- Holds the mains inlet, with its switch and fuse, at the side of a steel deck.
- Datum: the outer face against which the inlet's flange lies, at the inlet's centre, 37 above the deck.
- Inlet: snaps into a cut-out 27.5 high and 47.5 wide, in a wall of exactly 2 mm. Its body and tabs reach 32 back.
- Deck: its edge is 12.5 behind the face. Four pilot holes for 4.2 screws lie 19.5 and 34.5 behind the face, 26 to either side of the centre.
- Load: plugging the cord in or out, 60 N square to the face, 13.5 to one side of the centre.
- Live tabs behind it, so it must insulate and not feed a flame. Air to 50 °C.
- 4,000 a year.

Plugging in pushes 60 N at 34 mm above the foot, and the snap-in inlet allows a wall of only 2 mm. As a plain angle, 70 mm wide, that wall would see 60 x 34 / (70 x 2² / 6) = 44 MPa at its root, about where ABS yields. So both sides are closed by gussets. They are about 3 mm thick at the face and slope down to the rear of the foot, which leaves the tabs open from above and behind.

Flame-retardant ABS insulates and is injection moulded. The tool parts at the outer face, and a slide forms the sole and its holes.

The foot is 42 mm deep and about 3 mm thick. When the cord is pulled, the piece tips about the deck's edge. The two rear screws, 22 mm behind that edge, then carry about 92 N together, some 70 N of it on the cord's side. The holes are 4.7 mm, free for the 4.2 screws.

The model, in CadQuery:

```python
"""Inlet support. In the inlet's frame: x is up, z points out of the product."""

import math
import cadquery as cq

SIDES = (-1, 1)
DRAFT = 1
CLEAR = 4.5
SCREW_X = 103
DECK_Z = 114
INLET = (-122.5, -86.5, 151)
INLET_CUT = (27.5, 47.5)
INLET_T = 2
INLET_SCREWS = [(26 * s, INLET[0] - x) for x in (-88, -SCREW_X) for s in SIDES]


def drafted(length, width, height, draft, center):
    """A block back (-z) from center, narrower (draft > 0) or wider towards its rear."""
    x, y, z = center
    d = 2 * height * math.tan(math.radians(draft))
    return (
        cq.Workplane("XY", origin=(x, y, z - height))
        .rect(length - d, width - d)
        .workplane(offset=height)
        .rect(length, width)
        .loft(ruled=True, combine=True)
    )


low = DECK_Z - INLET[2]

# the sides fall away as gussets
side = (
    cq.Workplane("XZ")
    .polyline([(low, 1), (25, 1), (25, -5), (low + 5, -43), (low, -43)])
    .close()
    .extrude(40, both=True)
)
pocket = drafted(70, 64, 42, -0.5, (low + 3.3 + 70 / 2, 0, -INLET_T))
inlet_screw_holes = (
    cq.Workplane("YZ", origin=(low, 0, 0))
    .pushPoints(INLET_SCREWS)
    .circle((CLEAR + 0.2) / 2)
    .extrude(3.5, taper=DRAFT)
)

support = (
    drafted(80, 70, 42, 0.5, (24 - 80 / 2, 0, 0))
    .intersect(side)
    .cut(pocket)
    .cut(cq.Workplane("XY").box(*INLET_CUT, 2 * INLET_T))
    .cut(inlet_screw_holes)
)

result = support
```
